Two floor-reading sensors on a pallet vehicle, one by radio and one magnetic, each stand on a pane that closes a window in the steel floor and keeps dirt out. The window is 120 x 110, its underside is 29 above the ground, and M4 threads lie round its centre at (±68, ±43); the sensor stands in the middle, fixed at (0, ±32), and reads through the pane. Nothing may hang lower than 22 above the ground, and the yearly need is 400.

The sensors must see through the pane, so metal is out. Acetal is neither magnetic nor conductive, and it is tough and slippery enough for a part that may brush debris.

Four millimetres puts the underside 25 above the ground, 3 inside the limit. It is also enough for countersunk M4 heads: the cone takes 2.2 and leaves 1.8 under it. All six screws therefore lie flush, and nothing can catch.

The pane is 152 x 126. It laps the window by 16 at the two sides, where the four floor screws sit halfway across the lap, and by only 8 at the front and back, where there are none. Two holes 64 apart hold the sensor.

It is a flat piece, so it is laser cut, then drilled and countersunk.

CAD program (FreeCAD, mm):

```python
"""Sensor plate. An acetal pane under a window of the floor; a floor sensor stands in its middle.
Drawn upside down about the window's centre: z = 0 lies against the floor, and the countersunk face at the top is the underside."""

import FreeCAD as App
import Part
from FreeCAD import Vector

CLEARANCE = {3: 3.4, 4: 4.5, 5: 5.5, 6: 6.6, 8: 9, 10: 11}  # ISO 273 medium
SIDES = (1, -1)
READER = (64, 50, 24)
SENSOR_WINDOW = (120, 110)
SENSOR_LAP = 16
SENSOR_PLATE_T = 4
EAR_REACH = 7


def four(a, b):
    return [(i * a, j * b) for i in SIDES for j in SIDES]


def ears(size, at, along):
    """The two fixing holes of a bought box; along is 0 for x and 1 for y."""
    reach = size[along] / 2 + EAR_REACH
    return [(at[0] + end * reach * (1 - along), at[1] + end * reach * along) for end in SIDES]


SENSOR_PLATE_HOLES = four((SENSOR_WINDOW[0] + SENSOR_LAP) / 2, SENSOR_WINDOW[1] / 2 - 12)

length = SENSOR_WINDOW[0] + 2 * SENSOR_LAP
width = SENSOR_WINDOW[1] + SENSOR_LAP
plate = Part.makeBox(length, width, SENSOR_PLATE_T, Vector(-length / 2, -width / 2, 0))
plate = plate.makeFillet(8, [e for e in plate.Edges if e.BoundBox.ZLength > SENSOR_PLATE_T / 2])

sink = 1.12 * 4
for x, y in (*SENSOR_PLATE_HOLES, *ears(READER, (0, 0), 1)):
    plate = plate.cut(Part.makeCylinder(CLEARANCE[4] / 2, SENSOR_PLATE_T + 2, Vector(x, y, -1)))
    # 90 degree countersink: as deep as its radius
    plate = plate.cut(Part.makeCone(0, sink, sink, Vector(x, y, SENSOR_PLATE_T - sink)))

result = plate
Part.show(result)
```
